Needed 100,000 times a year, this fixed pin carries a gear and, above it, the lower end of a toy motor's output shaft. The shaft covers its top, so it can be held only in the moulded ABS deck below. From the deck's upper face, the seat may rise to z = 1.6 mm and go down to z = -4; the gear's underside runs at z = 1.75 and needs a stop there; the shaft's blind bore starts at z = 7.5 and its floor rests on the pin's tip at z = 10.5. The gear's root circle is 2.08 mm and needs 0.3 mm of wall. At worst, side loads add up to 25 N at z = 7.9, and wheels pushed on the shaft press down with 20 N. The gear turns at 800 rpm, greased.

Steel and ABS set two different diameters. The shank is 1.3 mm: 25 N acting 6.2 mm above the shoulder is 155 N mm, or 720 MPa in its 0.216 mm³ section, which hardened bearing steel takes. It leaves the gear enough wall.

In ABS the limit is pressure. The foot is 2 mm thick and 5.5 mm long, with 5.4 mm of it in the seat, so the rim sees about 28 MPa; ABS yields near 40.

The step between the two is the gear's stop, at z = 1.7, which saves a washer. The overall length of 14.3 mm puts the tip at 10.5, where it takes the shaft's push: 20 N on 0.95 mm² is 21 MPa.

It is headed from 2 mm wire by extruding the shank, then knurled on the foot, hardened and ground. Chamfers of 0.1 mm lead both ends in.

The part in build123d (millimetres):

```python
"""Output pin, upright, with its foot's lower end at z = 0; that is z = -3.8 from the deck's upper face."""

from build123d import *

OUTPUT_PIN_D, OUTPUT_PIN_L, PIN_FOOT_D, PIN_FOOT_L = 1.3, 14.3, 2, 5.5
PIN_CHAMFER = 0.1
UP = (Align.CENTER, Align.CENTER, Align.MIN)


def edges_at(part, z):
    return part.edges().filter_by(Plane.XY).filter_by_position(Axis.Z, z - 0.01, z + 0.01)


# Hardened and ground; its knurled foot fills the deep seat, and its shoulder carries the gear
with BuildPart() as pin:
    Cylinder(PIN_FOOT_D / 2, PIN_FOOT_L, align=UP)
    Cylinder(OUTPUT_PIN_D / 2, OUTPUT_PIN_L, align=UP)
    chamfer(edges_at(pin, 0) + edges_at(pin, OUTPUT_PIN_L), PIN_CHAMFER)

result = pin.part
```
